Between a gripper's two swinging links and its exchangeable finger sits a block that keeps the finger upright. Datum: inner pivot, x outwards, y up; mm.

- Pivots at (0, 0) and (42, 0). Each runs in two needle bearings, 16 outside and 14 long. The link plates stand 29.4 apart, with a 2 thick thrust washer, bore 16.3, on each side; the bearings' ends should centre these washers. Leave 0.2 of play per side.
- The finger's foot seats at y = −18, from x = −23 to 70. It has M10 bolts at x = 19 and 59, reaching 17 beyond the seat, and locates on 6 mm dowels at x = −10 and 30.
- Ties between the links pass 16 above the pivots.

The finger is pushed sideways at y = −135 with 500 N, or 2,000 N if it is blocked alone. 240 pieces a year; worn fingers are replaced at the customer's.

A blocked finger puts 2,000 N × 117 mm = 234 N m on the seat, and its bolts come out whenever a finger is replaced. I mill the block from 7075-T6, which holds threads better than softer alloys. The inner M10 then sees about 4.4 kN, with 17 mm engaged.

The width follows from the gap: 29.4 − 2 × (2 + 0.2) = 25 mm. Each pivot is bored through in one pass, 0.04 mm under the bearings' 16 mm for a press fit, so both bearings line up. They meet in the middle and stand out 1.5 mm on each side, which centres the washers.

The block is 87 mm long and 32 mm high. Its top lies 14 mm above the pivots, 2 mm under the passing ties. At least 3 mm of metal remains between the pivot bores and the holes from below. The dowels are pressed in here, so a new finger only slips on.

CAD program (CadQuery, mm):

```python
"""Carrier."""

import math
import cadquery as cq

PITCH = 1.5
LEAD_IN = 0.5
TIGHT = 0.04  # between a pressed ring, bush or cup and its seat
DOWEL_GRIP = 0.02  # off the reamer, in the piece that keeps a dowel
FINGER_W = 25
PIVOT_GAP = 42
NEEDLE_D = 16
CARRIER_X, CARRIER_Y, CARRIER_NOSE_R = (-17, 70), (-18, 14), 14  # from the inner lower pivot
FINGER_BOLTS, FINGER_DOWELS, FINGER_DOWEL_D = (19, 59), (-10, 30), 6

width = FINGER_W

(x0, x1), (y0, y1) = CARRIER_X, CARRIER_Y
body = (
    cq.Workplane("XY")
    .box(x1 - x0, y1 - y0, width, centered=(False, False, True))
    .translate((x0, y0, 0))
    .edges("|Z and (>X or <Y)")
    .fillet(1)
    .edges("|Z and <X and >Y")
    .fillet(CARRIER_NOSE_R)
)

# Two pivots, each bored in one pass for its two needle bearings, which meet in the middle.
body = (
    body.copyWorkplane(cq.Workplane("XY", origin=(0, 0, width / 2)))
    .pushPoints([(0, 0), (PIVOT_GAP, 0)])
    .hole(NEEDLE_D - TIGHT)
    .edges(cq.selectors.RadiusNthSelector(1))
    .chamfer(LEAD_IN)
)

front = cq.Workplane("XZ", origin=(0, y0, 0))

m = 10
depth = math.ceil(2 * 17 + 3 * PITCH) / 2
bolts = [(x, 0) for x in FINGER_BOLTS]
body = (
    body.copyWorkplane(front)
    .pushPoints(bolts)
    .hole(m, depth)
    .copyWorkplane(front)
    .pushPoints(bolts)
    .hole(m - PITCH, depth + 2 * PITCH)
)

d = FINGER_DOWEL_D - DOWEL_GRIP
dowels = [(x, 0) for x in FINGER_DOWELS]
body = (
    body.copyWorkplane(front)
    .pushPoints(dowels)
    .cskHole(d, d + 2 * LEAD_IN, 90, 8)
    .copyWorkplane(front)
    .pushPoints(dowels)
    .hole(d - 0.2, 8 + 1)
)

result = body
```
